This part carries the magnets of a flooded boat motor and drives the propeller. Measure z aft from the motor's mounting face.

- **Magnet ring:** steel-backed, 36.94 mm outside, from z = 19 to 37, bonded into a 37 mm seat with a glue line of 0.03 mm.
- **Stator:** its windings end at z = 39.
- **Fixed base:** 40 mm across, ends at z = 16.
- **Aft bearing:** its flange ends at z = 41; a loose shim, 6 x 12 x 1 mm, lies on it. Allow 0.1 mm end play.
- **Shaft:** 6 mm, pressed in, with a seat of 6.025 mm.
- **Propeller hub:** slides over with a 40.6 mm bore and seats at z = 50. It has two M3 screws at 9.5 mm radius and, a quarter turn away, two 4 mm water holes at 12 mm radius.

Peak torque is 0.6 N m, thrust 60 N towards the bearing, speed up to 3,500 rpm, all in salt water. Four a year.

Magnet seat, thrust face and shaft bore must run true to each other, so I turn all three in one chucking. The magnet ring brings its own steel, which leaves the cup free to be aluminium: 6061-T6, hard anodised against salt water. A coat 0.05 mm thick closes a bore by 0.05 mm, which would treble the shaft's 0.025 mm interference. So the shaft bore and the M3 threads are plugged for anodising, and the magnet seat is turned to 37.05 mm to finish at 37 mm. Retaining compound on the shaft and thread locker on the screws then keep salt water off the bare metal.

The outside is 40 mm, which slides into the hub. Over the 37 mm magnet seat that leaves a 1.5 mm wall. A 1 mm shoulder at z = 37 sets the ring's depth. The mouth starts at z = 17, 1 mm clear of the base.

The end wall runs from z = 42.1 to 50. Its inner face bears on the shim: 60 N over 85 mm² is 0.7 MPa. It also clears the windings by 3.1 mm. The 7.9 mm thickness gives the shaft a long press seat and the M3 screws a full thread. At peak torque each screw carries 0.6 / (2 × 0.0095) = 32 N.

Two 4 mm holes line up with the hub's, so water can flow through the motor.

The part in build123d (millimetres):

```python
"""Rotor cup."""

from build123d import *

TUBE_END = 40
BUSH_BORE = 6
BUSH_T = 1
SHIM_T = 1
RING_D = 37
RING_Z = 19
RING_L = 18
CUP_D, CUP_Z, CUP_END, END_PLAY = 40, 17, 50, 0.1
PROP_SCREWS, FLUSH_HOLES, FLUSH_D = [(9.5, 0), (-9.5, 0)], [(0, 12), (0, -12)], 4


def holes(d, spots, top, deep, plane=Plane.XY):
    """Round holes in the part being built, from top down along the plane's normal."""
    with BuildSketch(plane.offset(top)) as rounds:
        with Locations(*spots):
            Circle(d / 2)
    extrude(rounds.sketch, amount=-deep, dir=plane.z_dir, mode=Mode.SUBTRACT)


def turned(*corners, mode=Mode.ADD):
    """Revolves corners (radius, z) about z."""
    revolve(Plane.XZ.location * polygon(corners), axis=Axis.Z, mode=mode)


def polygon(corners):
    """A closed outline; a corner with a third number is rounded to that radius."""
    with BuildSketch() as outline:
        with BuildLine():
            Polyline(*[c[:2] for c in corners], close=True)
        make_face()
        for corner in corners:
            if len(corner) > 2:
                fillet(outline.vertices().sort_by_distance((*corner[:2], 0))[0], corner[2])
    return outline.sketch


CUP_NOSE = TUBE_END + BUSH_T + END_PLAY + SHIM_T  # bears through the shim on the aft bush

with BuildPart() as cup:
    turned((RING_D / 2 + 0.3, CUP_Z), (CUP_D / 2, CUP_Z), (CUP_D / 2, CUP_END - 0.5), (CUP_D / 2 - 0.5, CUP_END), (BUSH_BORE / 2 + 0.3, CUP_END),
           (BUSH_BORE / 2, CUP_END - 0.3), (BUSH_BORE / 2, CUP_NOSE),
           (RING_D / 2 - 1, CUP_NOSE), (RING_D / 2 - 1, RING_Z + RING_L), (RING_D / 2, RING_Z + RING_L), (RING_D / 2, CUP_Z + 0.3))
    holes(3, PROP_SCREWS, CUP_END, CUP_END - CUP_NOSE)
    holes(FLUSH_D, FLUSH_HOLES, CUP_END, CUP_END - CUP_NOSE)

result = cup.part
```
